Two of these hold the ends of a guide rod on which a plate carriage slides, so 2,000 a year.

The rod is 8 h6, 292 mm long, and its axis runs 15 mm above a 2 mm aluminium floor. The supports' middles are 282 mm apart and the rod ends flush with their outer faces. In the floor under each there are two M3 clearance holes, 10 mm apart across the rod, and a 3.02 mm hole for a 3 x 8 dowel midway between them.

A rubber ring of 11 mm outside diameter sits on the rod against the inward face and takes the carriage's end stop, 40 N at most. At the front support the same face also catches the tip of a sprung lever. The tip lies 20 to 21.5 mm above the floor and reaches in from the side to 4.4 mm from the rod's axis at first touch, and to 7 mm once the lever is drawn back.

A hand on the carriage loads the front support with 26 N downward. A lid lies 37 mm above the floor.

The block has to place the rod accurately and serve as a stop, with small loads. It is milled from 6061 aluminium and anodised black; outline and 8 mm reamed seat are cut in one set-up, so the rod's height is true to the base.

It is 18 mm wide. The side face then lies 9 mm from the axis and overlaps the lever's tip by at least 2 mm, while leaving 5 mm of wall beside the rod. The height of 25 mm covers the lever's path by 3.5 mm and leaves 6 mm above the rod for an M3 set screw, which clamps it. A length of 10 mm sets the middles 282 mm apart.

Two blind M3 threads take screws from below. The dowel between them carries the 40 N stop force in shear and fixes the position; its hole is 7.5 mm deep and leaves 3.5 mm under the rod.

The part in CadQuery (millimetres):

```python
"""Rod block."""

import cadquery as cq

TAP_DRILL = {2.5: 2.05, 3: 2.5, 4: 3.3}
M3_BLIND = (7, 9)
DOWEL_PRESS = 2.98
DOWEL_BLIND = 7.5
BOX_T = 2
BOX_Z = (82, 121)
BOX_FLOOR = BOX_Z[0] + BOX_T
ROD_Z = 99
ROD_D = 8
ROD_BLOCK, ROD_BLOCK_PITCH = (18, 10, 25), 10


def about(middle, size):
    return middle - size / 2, middle + size / 2


(wide, long, high), z = ROD_BLOCK, ROD_Z - BOX_FLOOR
threads = [(x, 0) for x in about(0, ROD_BLOCK_PITCH)]

holder = (
    cq.Workplane("XY")
    .box(wide, long, high, centered=(True, True, False))
    .faces("<Y").workplane(origin=(0, 0, z)).hole(ROD_D)
    .edges("%CIRCLE").chamfer(0.3)
    .faces(">Z").workplane(origin=(0, 0, 0)).hole(3, high - z)
    .faces("<Z").workplane(origin=(0, 0, 0)).pushPoints(threads).hole(3, M3_BLIND[0])
    .faces("<Z").workplane(origin=(0, 0, 0)).pushPoints(threads).hole(TAP_DRILL[3], M3_BLIND[1])
    .faces("<Z").workplane(origin=(0, 0, 0)).hole(DOWEL_PRESS, DOWEL_BLIND)
)

result = holder
```
